Four cables come up through the robot's hollow column and leave at its open top, where the cut edge could chafe them. They also need holding there, since 0.6 to 0.8 m of each hangs below; together they weigh under 2 N.

The column is a square tube with a 56 mm bore and 2 mm inner corners. From its axis, x to the left and y to the back, the cables lie at (-4, -3) and (-16, 15), both 5 mm thick; (12, -15), 6 mm; and (8, 16), 3.5 mm. They already have their plugs on when they are laid, and one may have to be replaced later without disturbing the others. Design what closes the mouth and holds them. No tools at assembly, please. Two hundred a year.

A block of soft foam does both jobs: it grips the cables and keeps them away from the steel edge. It is cut flat from 20 mm sheet, which is cheap at this number.

The block is 58 mm square for the 56 mm bore, so it is squeezed by 1 mm on each side, and friction keeps it in place. That squeeze alone would hardly press it on to the cables: it closes a 5 mm hole by about 0.17 mm, and from front to back, slits 1.2 mm wide would take it up. Its corners have a 4 mm radius, larger than the tube's 2 mm, so they do not bunch up.

Each hole is therefore 1 mm smaller than its cable: 4, 4, 5 and 2.5 mm. Because the plugs are already fitted, no cable can be threaded through. From each hole a slit therefore runs to the nearer side, left or right, and the cable is pushed in sideways. The slits are plain knife cuts, which take no foam away; the model draws them 0.1 mm wide only to show them. Every cable has its own slit, so one can be changed alone once the plug is pulled out. Pressed in by hand, it needs no fastener.

Soft foam has a modulus of about 0.1 N/mm². Squeezed by 2 mm in 58, with 4 x 56 x 20 mm of wall and a friction of 0.5, the block holds nearly 8 N in the bore, which leaves room for the foam to slacken with age. A block 57 mm square from 10 mm sheet would hold 2 N at best, which is no more than the cables may weigh, and could slide down the tube with them.

In holes of their own size the cables could slip through. In the tighter ones each squeezes the foam by 1 mm more, mostly in the nearest 7 mm in front of it and behind it. 1 mm in 14 and the block's own 2 mm in 58 make 10.6%, or 0.0106 N/mm². On 19.5 mm of cable, all four side by side, and 20 mm of height, pressed from front and back with the same friction, that holds about 4 N, twice what they may weigh. The thickest has 1.3 N of it, for about 0.7 N of weight.

The model, in FreeCAD:

```python
"""Column plug. Pressed into the column's mouth: it bears the weight of the cables and keeps them off the edge.

The origin lies on its underside, 15 mm in front of the column's axis.
"""

import math
import FreeCAD as App
import Part
from FreeCAD import Vector

COLUMN_Y = 15
COLUMN_W = 60
COLUMN_WALL = 2
PLUG_T, PLUG_NIP, PLUG_GRIP, PLUG_LANES = 20, 1, 1, {"network": ((-4, 12), 5), "logic": ((-16, 30), 5), "servos": ((12, 0), 6), "stop": ((8, 31), 3.5)}  # place and cable


def lane(x, y, d, x_end, slit):
    """A hole with a slit that runs from it to x_end."""
    r = d / 2
    way = math.copysign(1, x_end - x)
    x_mouth = x + way * math.sqrt(r**2 - (slit / 2) ** 2)
    low, high = Vector(x_mouth, y - slit / 2, 0), Vector(x_mouth, y + slit / 2, 0)
    hole = Part.Arc(high, Vector(x - way * r, y, 0), low).toShape()
    cut = Part.makePolygon([low, Vector(x_end, y - slit / 2, 0), Vector(x_end, y + slit / 2, 0), high])
    return Part.Face(Part.Wire([hole] + cut.Edges)).extrude(Vector(0, 0, PLUG_T))


COLUMN_CORNER_R = 2 * COLUMN_WALL

side = COLUMN_W - 2 * COLUMN_WALL + 2 * PLUG_NIP
plug = Part.makeBox(side, side, PLUG_T, Vector(-side / 2, COLUMN_Y - side / 2, 0))
plug = plug.makeFillet(COLUMN_CORNER_R, [e for e in plug.Edges if e.BoundBox.ZLength > PLUG_T / 2])
for (x, y), d in PLUG_LANES.values():  # each cable is pushed in through a slit, into a hole that grips it
    plug = plug.cut(lane(x, y, d - PLUG_GRIP, math.copysign(side, x), 0.1))  # a knife cut, without width in the foam

result = plug
Part.show(result)
```
